Six live pins of a 12 kV indoor panel must be held and insulated behind an earthed steel wall, through which a breaker truck plugs onto them; 3000 holders a year. From the pin's axis and the wall's rear face, the wall is 3 thick with a Ø138 hole and M8 holes at ±60 both ways; the Ø35 pin reaches from 82 to 164 back, and behind it a 60 × 10 copper bar, clamped by the same M12 screw on the axis, leaves at right angles, upward in one row and downward in the other. An insulated Ø81 arm enters to 102 back, a shutter passes 32 in front, a transformer stands 240 behind and the next pin is 210 to the side; 75 kV impulse asks for 125 of air and 240 of creepage, and a 63 kA peak pushes pin and bar sideways with 3.3 kN/m.

A cup of cast epoxy holds the pin at its floor and keeps the wall away from it. Pressure gelation casts it round brass inserts; one core forms the bore, Ø108 tapering to Ø100, another the chimney for the bar. The box is used either way up, so one mould serves both rows.

- **Air:** a lip stands 14 in front of the seat. Round it, pin and wall are about 127 apart; without it, about 105.
- **Creepage inside:** a groove 32 deep in the lip's face makes about 260. Without it there would be 200.
- **Creepage outside:** three sheds give about 250 from the chimney's mouth to the wall, where a plain body gives 195.
- **Inserts:** the M12 one is Ø36 × 45, so about 70 N m of tightening shears the resin round it with only 0.8 MPa. The flange is 26 thick and leaves 5 of resin over the M8 inserts.

The chimney's slot, 63 × 13, clears the bar.

The model, in CadQuery:

```python
"""Contact box. The origin lies on the flange's seat; the bar leaves upward through the chimney. Sheds, and a groove round the mouth, give 240 of creepage."""

import cadquery as cq


def grid(us, vs):
    return [(u, v) for u in us for v in vs]


def both(half, middle=0):
    return (middle - half, middle + half)


PLATE = 3.04
CONTACT_WALL_Y = 700
PIN_LENGTH = 82
PIN_TIP_Y = 785
BOX_D, BOX_SPIGOT_D, BOX_FLANGE, BOX_BOLTS, BOX_CHIMNEY = 124, 136, 150, grid(both(60), both(60)), 85
BOX_SEAT_Y, RESIN_FLANGE, BOX_LIP = CONTACT_WALL_Y + PLATE, 26, 14  # round the lip, 125 of air lie between contact and wall
BAR_W = 60
BAR_T = 10
BAR_Y = PIN_TIP_Y + PIN_LENGTH
INSERT = {8: (14, 21, 15), 12: (36, 45, 26)}  # outside, length, thread depth


def turned(profile):
    """Revolves a profile of (radius, place along the axis) about the y axis."""
    return cq.Workplane("XY").polyline(profile).close().revolve(360, (0, 0, 0), (0, 1, 0))


def circles(body, radius):
    return body.edges("%CIRCLE").filter(lambda e: abs(e.radius() - radius) < 1e-4)


def insert_body(d):
    r, length = INSERT[d][0] / 2, INSERT[d][1]
    near, far = both(length / 5, length / 2)
    return turned([(0, 0), (r, 0), (r, near), (r - 1, near), (r - 1, far), (r, far), (r, length), (0, length)])


def sheds(core, rim, levels):
    return [corner for z in levels for corner in ((core, z - 4), (rim, z - 1.5), (rim, z + 1.5), (core, z + 4))]


floor = BAR_Y + BAR_T - BOX_SEAT_Y
r, slot_y = BOX_D / 2, floor - BAR_T / 2

# Outside
body = turned([(0, -BOX_LIP), (BOX_SPIGOT_D / 2 - 0.5, -BOX_LIP), (BOX_SPIGOT_D / 2, 0), (r + 2, RESIN_FLANGE),
               *sheds(r, r + 12, (55, 80, 105)),
               (r - 2, floor + 16), (30, floor + 16), (28, floor + 55), (0, floor + 55)])
body = body.faces(">Y").edges().fillet(8)
body = circles(body, r - 2).fillet(10)
body = circles(body, 30).fillet(4)

flange = cq.Workplane("XZ").rect(BOX_FLANGE, BOX_FLANGE).extrude(-RESIN_FLANGE).edges("|Y").fillet(15)
chimney = (
    cq.Workplane("XY")
    .center(0, slot_y - 1)
    .rect(BAR_W + 18, BAR_T + 20)
    .extrude(BOX_CHIMNEY)
    .edges("|Z")
    .fillet(8)
)

# Cavity, groove round the mouth, and slot for the bar
cavity = turned([(0, -BOX_LIP), (r - 8, -BOX_LIP), (r - 12, floor), (0, floor)]).faces(">Y").edges().fillet(6)
groove = (
    turned([(r - 4, -BOX_LIP), (r + 1.5, -BOX_LIP), (r + 1, 18), (r - 3.5, 18)])
    .faces(">Y")
    .edges()
    .fillet(2)
)
slot = cq.Workplane("XY").center(0, slot_y - 1.5).rect(BAR_W + 3, BAR_T + 3).extrude(BOX_CHIMNEY)

part = body.union(flange).union(chimney).cut(cavity).cut(groove).cut(slot)

# Seats of the threaded inserts
for x, z in BOX_BOLTS:
    part = part.cut(insert_body(8).translate((x, 0, z)))
part = part.cut(insert_body(12).translate((0, floor, 0)))

result = part
```
